The fork of a robot's wrist holds the tilting hand and the drives to it; 500 a year. Datum: wrist centre, x back along the forearm, y along the tilt axis.

- Roll gearbox at x = 345: pilot 160, twenty M8 on 186; 5.8 kN m bending.
- Tilt gearbox output at y = -115: ten M10 on 116, a 75 mm centring recess and two 10 mm dowel holes. Peak 2,400 N m.
- Opposite, the hand turns in a bearing 115 outside, from y 107 to 120.
- The hand tilts ±125°, then meets two buffers with M8 studs. It sweeps 104 round the tilt axis; its nose is 102 in radius.
- Drive cartridges, 66 outside: two along y at x = 172 and 264.5, seated at y = 102; one along x, seated at 320.5. Mitre gears between them need grease; the belts, from y 128 to 170, stay dry.
- An 18 mm driver must pass above and below at radius 113.
- Also carried: two belt rollers on M8 screws at x = 92, z = -16 and 18, seated at y = 127; the bearing's clamp ring, six M5 on 130; a belt cover at y = 150, ten M6; a round cover at y = -150, four M6 on 88; an M8 gauge for the tilt's zero at x = 48, z = 57; two M16 grease plugs at x = 255, above and below.

The hand needs a bearing either side, and its drives must cross from the forearm's line into one cheek. So the cheeks differ. The plain one is 35 mm thick and bolts to the tilt gearbox. The other is a shallow trough, open outward, for the two belts.

One A356 sand casting holds it all, with a cored room for the mitre gears behind the throat. Two sealed cartridges close its openings to the belts, so grease stays out of the belt trough.

Ten M10 screws hold about 2,500 N m by friction, barely over the peak. A centring bore and two dowel holes therefore back them up. They are worked from outside, because the gearbox goes in between the cheeks.

The throat is scooped where the hand's nose arrives at each end of its tilt, and the buffers sit there. Top and bottom stay within about 103 mm of the middle, so the driver passes. A disc cutter reaches the two faces that look away from the spindle.

The pocket for the cartridge at x = 172 lies close behind the throat. With the throat's rim rounded at 10 mm, it would break through in two slits, each about 19 mm long and 1 mm wide, and water would reach the belts. So the rim is rounded at 24 mm, which leaves a 5 mm wall.

The same cartridge passes the cored wall with only 0.45 mm to spare, less than a sand casting varies. So its 66 mm bore doesn't stop at y = 70 like its neighbour's, but runs on to y = 40 and cuts away any wall that stands in the cartridge's way.

CAD program (FreeCAD, mm):

```python
"""Fork. A4 is the roll, A5 the tilt and A6 the turn of the tool; the swing body is the hand."""

import math
import FreeCAD as App
import Part
from FreeCAD import Vector

A5_RANGE = 125
STOCK = 3  # left on castings where they are machined
FIT = 0.02
PLAY = 0.06  # clearance of a sliding fit
O, X, Y, Z = Vector(0, 0, 0), Vector(1, 0, 0), Vector(0, 1, 0), Vector(0, 0, 1)
PITCH = {3: 0.5, 4: 0.7, 5: 0.8, 6: 1, 8: 1.25, 10: 1.5, 12: 1.75, 16: 2, 20: 2.5, 24: 3}
CLEAR = {3: 3.4, 4: 4.5, 5: 5.5, 6: 6.6, 8: 9, 10: 11, 12: 13.5, 16: 17.5, 24: 26}


def facing(origin, up, x=None):
    """A work plane at origin that looks along up."""
    if x is None:
        x = Y if abs(up.x) > 0.9 else X
    return App.Placement(Vector(*origin), App.Rotation(x, up.cross(x), up, "ZXY"))


def shifted(plane, x, y, z):
    """The plane moved along its own axes."""
    return plane * App.Placement(Vector(x, y, z), App.Rotation())


def polar(r, degrees):
    return r * math.cos(math.radians(degrees)), r * math.sin(math.radians(degrees))


def ring_of(circle, count):
    """Points on a pitch circle, half a step off the x axis."""
    return [polar(circle / 2, 360 * (k + 0.5) / count) for k in range(count)]


def corners(width, height, x=0, y=0, r=0):
    return [(x + i * width / 2, y + j * height / 2, r)[:3 if r else 2] for i, j in ((-1, -1), (1, -1), (1, 1), (-1, 1))]


def contour(points):
    """A closed wire through corners (x, y) or (x, y, radius)."""
    turns = []
    for before, here, after in zip([points[-1], *points], points, [*points[1:], points[0]]):
        p = Vector(here[0], here[1], 0)
        r = here[2] if len(here) > 2 else 0
        if not r:
            turns.append((p,))
            continue
        u = (Vector(before[0], before[1], 0) - p).normalize()
        v = (Vector(after[0], after[1], 0) - p).normalize()
        half = u.getAngle(v) / 2
        turns.append((p + u * (r / math.tan(half)), p + (u + v).normalize() * (r / math.sin(half) - r), p + v * (r / math.tan(half))))
    edges = []
    for turn, following in zip(turns, [*turns[1:], turns[0]]):
        if len(turn) == 3:
            edges.append(Part.Arc(*turn).toShape())
        if (following[0] - turn[-1]).Length > 1e-6:
            edges.append(Part.LineSegment(turn[-1], following[0]).toShape())
    return Part.Wire(edges)


def pear(r1, r2, span):
    """A closed wire round two circles, the second one span away from the first."""
    a = math.degrees(math.acos((r1 - r2) / span))
    near = [Vector(*polar(r1, k), 0) for k in (a, 180, -a)]
    far = [Vector(*polar(r2, k), 0) + X * span for k in (-a, 0, a)]
    return Part.Wire([Part.Arc(*near).toShape(), Part.LineSegment(near[2], far[0]).toShape(),
                      Part.Arc(*far).toShape(), Part.LineSegment(far[2], near[0]).toShape()])


def sketch(outline):
    return Part.Face(outline if isinstance(outline, Part.Wire) else contour(outline))


def slab(outline, low, high, plane, edge=0):
    """The outline drawn out from low to high; edge rounds the rims of both ends."""
    solid = sketch(outline).translated(Vector(0, 0, low)).extrude(Vector(0, 0, high - low))
    if edge:
        rims = [e for e in solid.Edges if abs(e.Vertexes[0].Z - e.Vertexes[-1].Z) < 1e-4]
        solid = solid.makeFillet(edge, rims)
    return solid.transformed(plane.toMatrix())


def side_slab(outline, y0, y1, edge=0):
    """An outline in x and z, from y0 to y1."""
    return slab(outline, -y1, -y0, facing(O, -Y), edge)


def spun(profile, plane):
    """A half section (r, z) turned about the plane's normal."""
    return sketch(profile).rotated(O, X, 90).revolve(O, Z, 360).transformed(plane.toMatrix())


def rod(d, low, high, plane, at=(0, 0)):
    return Part.makeCylinder(d / 2, high - low, Vector(at[0], at[1], low)).transformed(plane.toMatrix())


def band(inner, outer, low, high):
    """The half section of a ring."""
    a, b = inner / 2, outer / 2
    return [(a, low), (b, low), (b, high), (a, high)]


def eased(rows, count):
    """Rows at even steps, on curves through the given ones that never overshoot them."""
    steps = [b[0] - a[0] for a, b in zip(rows, rows[1:])]
    rates = [[(v - u) / h for u, v in zip(a, b)] for a, b, h in zip(rows, rows[1:], steps)]
    slopes = [rates[0], *([2 * p * q / (p + q) if p * q > 0 else 0 for p, q in zip(a, b)] for a, b in zip(rates, rates[1:])), rates[-1]]
    out = []
    for i in range(count):
        s = rows[0][0] + i * sum(steps) / (count - 1)
        k = min(sum(r[0] <= s for r in rows), len(steps)) - 1
        t, h = (s - rows[k][0]) / steps[k], steps[k]
        out.append([(1 + 2 * t) * (1 - t) ** 2 * a + t * (1 - t) ** 2 * h * p + t * t * (3 - 2 * t) * b + t * t * (t - 1) * h * q
                    for a, b, p, q in zip(rows[k], rows[k + 1], slopes[k], slopes[k + 1])])
    return out


def flowing(rows, plane, count=10):
    """A smooth body along the plane's normal through rows (place, u0, u1, v0, v1, corner radius)."""
    wires = [contour(corners(u1 - u0, v1 - v0, (u0 + u1) / 2, (v0 + v1) / 2, r)).transformed(shifted(plane, 0, 0, s).toMatrix())
             for s, u0, u1, v0, v1, r in eased(rows, count)]
    return Part.makeLoft(wires, True, False, False, 8)


def seat(plane, d, high, inner=0):
    return spun(band(inner, d, 0, high), plane)


def flat(plane, long, wide, high):
    return slab(corners(long, wide, r=min(10, wide / 2)), 0, high, plane)


def hole_section(d, depth, kind, head, pitch):
    top = 0.5
    mouth = [(0, top), (head[0] / 2, top), (head[0] / 2, -head[1]), (d / 2, -head[1])] if head else [(0, top), (d / 2, top)]
    if kind != "tap":
        return [*mouth, (d / 2, -depth), (0, -depth)]
    pitch = pitch or PITCH[d]
    core, floor = (d - pitch) / 2, -depth - 2 * pitch
    return [*mouth, (d / 2, -depth), (core, -depth), (core, floor), (0, floor)]


def holes(plane, points, d, depth, kind="drill", head=None, pitch=None):
    section = hole_section(d, depth, kind, head, pitch)
    return [spun(section, shifted(plane, x, y, 0)) for x, y in points]


def tapped(plane, bolts, depth):
    m, circle, count = bolts
    return holes(plane, ring_of(circle, count), m, depth, "tap")


def passing(plane, bolts, depth, head=None):
    m, circle, count = bolts
    return holes(plane, ring_of(circle, count), CLEAR[m], depth, head=head)


def spot_face(plane, d, deep=STOCK):
    """A flat seat on the plane, so far under a cast face."""
    return holes(shifted(plane, 0, 0, deep), [(0, 0)], d, deep, "blind")


# bolts are (thread, pitch circle, count)
A4_FLANGE, A4_SPIGOT, A4_CASE_BOLTS = 205, 160, (8, 186, 20)
A5_GEAR_FACE, A5_OUT_BOLTS = 35, (10, 116, 10)
PILOT_HIGH = 5
CENTRING = 75
A5_DOWELS = [(-58, 0), (58, 0)]
GAUGE_REACH = 15
GAUGE_GAP = 1
PLUG_M = 16
PLUG_PITCH = 1.5
PLUG_LONG = 12
PLUG_SEAT = 24


def plug_holes(plane, wall):
    """The thread for a plug, and the way on through a wall."""
    return holes(plane, [(0, 0)], PLUG_M, PLUG_LONG + 2, "tap", pitch=PLUG_PITCH) + holes(plane, [(0, 0)], 12, wall)


WASHERS = {6: (11, 1), 8: (15, 1.6), 10: (20, 2)}  # captive under the head
B61818_OUTER, B61818_WIDE = 115, 13
BELT_PITCH = 5
BELT_TOOTH = 1.2


def belt_seat(teeth):
    return teeth * BELT_PITCH / (2 * math.pi) - 0.6


IDLER_D = 40
IDLER_THROW = 4
IDLER_FOOT = 1
IDLER_BOSS = 24


def idler_centre(length, teeth, span, along, side):
    slack = length - teeth * BELT_PITCH - 2 * span
    lift = math.sqrt(2 * slack * along * (span - along) / span)
    return along, side * round(belt_seat(teeth) - BELT_TOOTH + lift - IDLER_D / 2)


def idler_seat(run, place):
    """Under the idler's screw; the eccentric points along the belt, in the middle of its throw."""
    x, y = idler_centre(*run)
    return shifted(place, x - IDLER_THROW, y, -IDLER_FOOT)


BUFFER_D, BUFFER_HIGH, BUFFER_M, BUFFER_STUD = 40, 14, 8, 10
FORK_ROOT = 345  # from the wrist centre
WRIST_TEETH = 36
SLEEVE_OUTER, SLEEVE_FLANGE, SLEEVE_BOLTS = 66, 90, (5, 78, 6)
LONG_SLEEVE_SEAT, LONG_SLEEVE_END = 102, 120
SHORT_SLEEVE_SEAT = 56


def sleeve_seats(plane, high, deep):
    """The seat of a bearing cartridge's flange, and its bore."""
    return [seat(plane, SLEEVE_FLANGE + 1.5, high, SLEEVE_OUTER - 30),
            seat(shifted(plane, 0, 0, -deep), SLEEVE_OUTER + PLAY, deep + STOCK + 1)]


A5_FACE = -80
THIN_CHEEK = (-150, A5_FACE - A5_GEAR_FACE)
THICK_CHEEK = (104, 150)
BELT_FLOOR = LONG_SLEEVE_END
CHEEK_R, CHEEK_SUNK, ROOT_FLANGE, ROOT_GROOVE, ROOT_NECK = 94, 16, 20, 12, 162
A6_APEX, A5_APEX = 172, 264.5  # where the cross shafts leave the forearm's line
INNER_BELT = 128  # where the pulley's teeth begin, across the fork
A6_RUN, A5_RUN = (525, WRIST_TEETH, A6_APEX, 96, 1), (710, WRIST_TEETH, A5_APEX, 96, -1)  # length, teeth, span, along, side
INNER_RUN = facing((0, INNER_BELT, 0), Y)
FORK_IDLERS = [idler_seat(run, INNER_RUN) for run in (A6_RUN, A5_RUN)]  # the outer belt's idler stands on a spacer
FORK_ROWS = [(-100, -147, 128, -96, 96, 14), (0, -147, 128, -96, 96, 16), (110, -145, 128, -101, 101, 34), (220, -126, 124, -103, 103, 70), (FORK_ROOT - ROOT_FLANGE - ROOT_GROOVE, -103, 106, -102, 102, 99)]
BELT_CASE = (CHEEK_R - 4, 64, 257)  # radii and span of its outline
BELT_SCREWS = [polar(BELT_CASE[0] - 8, a) for a in (150, 210)] + [(x, s * (BELT_CASE[0] - 8 - x * 0.1)) for x in (0, 95, 190, 270) for s in (-1, 1)]
ROUND_COVER, ROUND_COVER_BOLTS = 168, (6, 88, 4)
ROOT, OUTER_CHEEK, BELT_RIM = facing((FORK_ROOT, 0, 0), X), facing((0, THIN_CHEEK[0], 0), -Y), facing((0, THICK_CHEEK[1], 0), Y)
CROSS_SEATS = [facing((x, LONG_SLEEVE_SEAT, 0), Y, Z) for x in (A6_APEX, A5_APEX)]
STUB_SEAT = facing((A5_APEX + SHORT_SLEEVE_SEAT, 0, 0), X)
A5_PAD, A5_OVERRUN, A5_SQUEEZE = 130, 1, 2.5  # the seat of the A5 carrier; degrees from the range to the buffers, and on into them
NOSE = (96, 102)  # the swing body's radii round A6
A5_STOP_R, A5_STOP_AT = 130, 98.7  # where it meets the buffers, along its line and off it
A5_GAUGE, FORK_PLUGS = (48, 57), [facing((255, 0, s * 98), Z * s) for s in (1, -1)]  # the plugs are sunk, out of the way of the wrist screws' driver
A5_GAUGE_SEAT = facing((A5_GAUGE[0], LONG_SLEEVE_SEAT - 3 + GAUGE_GAP + GAUGE_REACH, A5_GAUGE[1]), Y)
RETAINER, RETAINER_BOLTS, RETAINER_NIP = 142, (5, 130, 6), 0.04
RETAINER_SEAT = facing((0, BELT_FLOOR - RETAINER_NIP, 0), Y, Z)
CHEEK_RECESS = facing((108, -141, 0), -Y, Z)


def nose_line(side, overrun):
    """The A6 axis so far beyond one end of the A5 range; x points at the fork's throat."""
    c, s = polar(1, 180 - A5_RANGE - overrun)
    return facing(O, Vector(c, 0, side * s), Vector(s, 0, -side * c))


A5_BUFFERS = [facing(p.multVec(Vector(A5_STOP_AT + BUFFER_HIGH, 0, A5_STOP_R)), -p.Rotation.multVec(X), Y)
              for p in (nose_line(s, A5_OVERRUN) for s in (1, -1))]


def scoop(more):
    return [(0, 60), (88 + more, 60), (NOSE[0] + more, 100), (NOSE[1] + more + 1, 162), (NOSE[1] + more + 1, 230), (0, 230)]


def fork_casting():
    neck, along, across, r = FORK_ROOT - ROOT_FLANGE, facing(O, X), facing(O, Y), ROOT_NECK / 2
    noses = [nose_line(s, A5_OVERRUN + A5_SQUEEZE) for s in (1, -1)]

    # for the bevel gears; it narrows toward the root
    room = side_slab([(129, 0, 32), (192, 78, 20), (232, 84, 20), (300, 62, 20), (300, -62, 20), (232, -84, 20), (192, -78, 20)], -88, 78, edge=6)
    room = room.common(spun([(0, 100), (130, 100), (130, 220), (76, 301), (0, 301)], along))
    room = room.cut([spun(scoop(8), p) for p in noses])
    room = room.cut([spun([(0, -20), (9, -20), (BUFFER_D / 2 + 5, -6), (BUFFER_D / 2 + 5, 20), (0, 20)], p) for p in A5_BUFFERS])

    fork = flowing(FORK_ROWS, along, count=9)
    fork = fork.common(side_slab([(-CHEEK_R, -CHEEK_R + 4, 90), (130, -112), (400, -112), (400, 112), (130, 112), (-CHEEK_R, CHEEK_R - 4, 90)], -200, 200))
    fork = fork.fuse(side_slab(pear(*BELT_CASE), THICK_CHEEK[0] - 24, THICK_CHEEK[1] + STOCK)).removeSplitter()
    fork = fork.fuse(rod(ROUND_COVER + 8, -10, STOCK, OUTER_CHEEK)).removeSplitter()
    fork = fork.fuse(spun([(0, neck - 30), (r, neck - 30), (r, neck - STOCK), (A4_FLANGE / 2, neck - STOCK), (A4_FLANGE / 2, FORK_ROOT + STOCK), (0, FORK_ROOT + STOCK)], along)).removeSplitter()
    fork = fork.cut(spun([(r, neck - ROOT_GROOVE, 3), (106, neck - ROOT_GROOVE), (106, neck - STOCK), (r, neck - STOCK, 3)], along))
    # the throat: the swing body's nose comes this far at either end of its range; the wide rounding of its rim leaves a wall to the first cross sleeve's pocket
    fork = fork.cut(side_slab([(-150, -200), (278, -200), (120, 0, 24), (278, 200), (-150, 200)], THIN_CHEEK[1] - 2, THICK_CHEEK[0], 24))
    fork = fork.cut([spun(scoop(1), p) for p in noses] + [rod(BUFFER_D + 2, 0, 30, p) for p in A5_BUFFERS])
    fork = fork.fuse(rod(A5_PAD, THIN_CHEEK[1] - 4, THIN_CHEEK[1] + STOCK, across)).removeSplitter()
    # rooms for belts and bevel gears
    fork = fork.cut(side_slab(pear(BELT_CASE[0] - 16, BELT_CASE[1] - 9, BELT_CASE[2] - 1), BELT_FLOOR, 200))
    fork = fork.fuse([rod(16, BELT_FLOOR - 1, THICK_CHEEK[1] + STOCK, across, p) for p in BELT_SCREWS]).removeSplitter()
    for p in FORK_IDLERS:
        fork = fork.fuse(rod(IDLER_BOSS, BELT_FLOOR - 1 - p.Base.y, STOCK, p)).removeSplitter()
    fork = fork.fuse(rod(RETAINER + 2, -1, STOCK, RETAINER_SEAT)).removeSplitter()
    fork = fork.cut(room)
    fork = fork.cut(rod(B61818_OUTER - 7, 90, 130, across))
    for p in (*CROSS_SEATS, STUB_SEAT):
        fork = fork.cut(rod(SLEEVE_OUTER - 2 * STOCK, -34, 30, p))
    return fork.removeSplitter()


def fork_seats():
    thin = THIN_CHEEK[1] - THIN_CHEEK[0]
    tools = [
        seat(ROOT, 215, STOCK + 1, 130),  # root face
        seat(shifted(ROOT, 0, 0, -PILOT_HIGH), A4_SPIGOT + PLAY, PILOT_HIGH + STOCK + 1, 60),  # A4 case pilot
        *sleeve_seats(STUB_SEAT, FORK_ROOT - PILOT_HIGH - STUB_SEAT.Base.x + 1, 24),
        flat(facing((115, THICK_CHEEK[1], 0), Y), 440, 200, STOCK + 1)]  # belt cover face
    # the first cross sleeve's bore runs on past the cast wall of the gear room, which may stand in its way
    for p, deep in zip(CROSS_SEATS, (62, 32)):
        tools += sleeve_seats(p, BELT_FLOOR - LONG_SLEEVE_SEAT + 1, deep)
    tools += [seat(p, IDLER_BOSS + 6, STOCK + 1) for p in FORK_IDLERS]
    tools += [
        seat(RETAINER_SEAT, RETAINER + 3, STOCK + 1, 100),  # retainer's seat
        flat(CHEEK_RECESS, 76, 32, 8),  # recess
        seat(facing((0, BELT_FLOOR - B61818_WIDE, 0), Y), B61818_OUTER - FIT, B61818_WIDE + 1, 70),  # trunnion bearing
        seat(OUTER_CHEEK, ROUND_COVER + 14, STOCK + 1),  # round cover face
        seat(facing((0, THIN_CHEEK[1] + STOCK + 0.5, 0), -Y), CENTRING - FIT, thin + STOCK + 1.5),  # A5 centring bore
        seat(facing((FORK_ROOT - ROOT_FLANGE, 0, 0), -X), A4_FLANGE + 2, STOCK + 1, ROOT_NECK + 6),  # nut seat
        seat(facing((0, THIN_CHEEK[1], 0), Y), A5_PAD + 3, STOCK + 1)]  # A5 carrier face
    return tools


def fork_holes():
    thin = THIN_CHEEK[1] - THIN_CHEEK[0]
    tools = passing(ROOT, A4_CASE_BOLTS, ROOT_FLANGE + 1)  # root screws
    tools += tapped(STUB_SEAT, SLEEVE_BOLTS, 9)  # stub sleeve
    for p in CROSS_SEATS:
        tools += tapped(p, SLEEVE_BOLTS, 14)  # cross sleeve
    tools += holes(BELT_RIM, BELT_SCREWS, 6, 14, "tap")  # belt cover
    for p in FORK_IDLERS:
        tools += holes(p, [(0, 0)], 8, 15, "tap")  # idler
    tools += passing(OUTER_CHEEK, A5_OUT_BOLTS, thin + 1, head=(WASHERS[10][0] + 1, CHEEK_SUNK))  # A5 carrier
    tools += holes(OUTER_CHEEK, A5_DOWELS, 10, thin + 1, "ream")  # A5 dowels
    tools += tapped(OUTER_CHEEK, ROUND_COVER_BOLTS, 13)  # round cover
    tools += spot_face(A5_GAUGE_SEAT, 18, 9)  # gauge seat
    tools += holes(A5_GAUGE_SEAT, [(0, 0)], 8, 12, "tap through")  # gauge
    tools += holes(shifted(ROOT, 0, 0, -PILOT_HIGH), [(-56, z) for z in (-20, 20)], 10, 44)  # grease ways to A4
    tools += tapped(RETAINER_SEAT, RETAINER_BOLTS, 10.5)  # retainer
    for p in FORK_PLUGS:
        tools += spot_face(p, PLUG_SEAT, 6) + plug_holes(p, 40)  # plug's seat, thread and way
    for p in A5_BUFFERS:
        tools += holes(p, [(0, 0)], BUFFER_M, BUFFER_STUD + 2, "tap")  # buffer
    return tools


def make_fork():
    fork = fork_casting()
    for tool in fork_seats():
        fork = fork.cut(tool)
    return fork.cut(fork_holes()).removeSplitter()


result = make_fork()
Part.show(result)
```
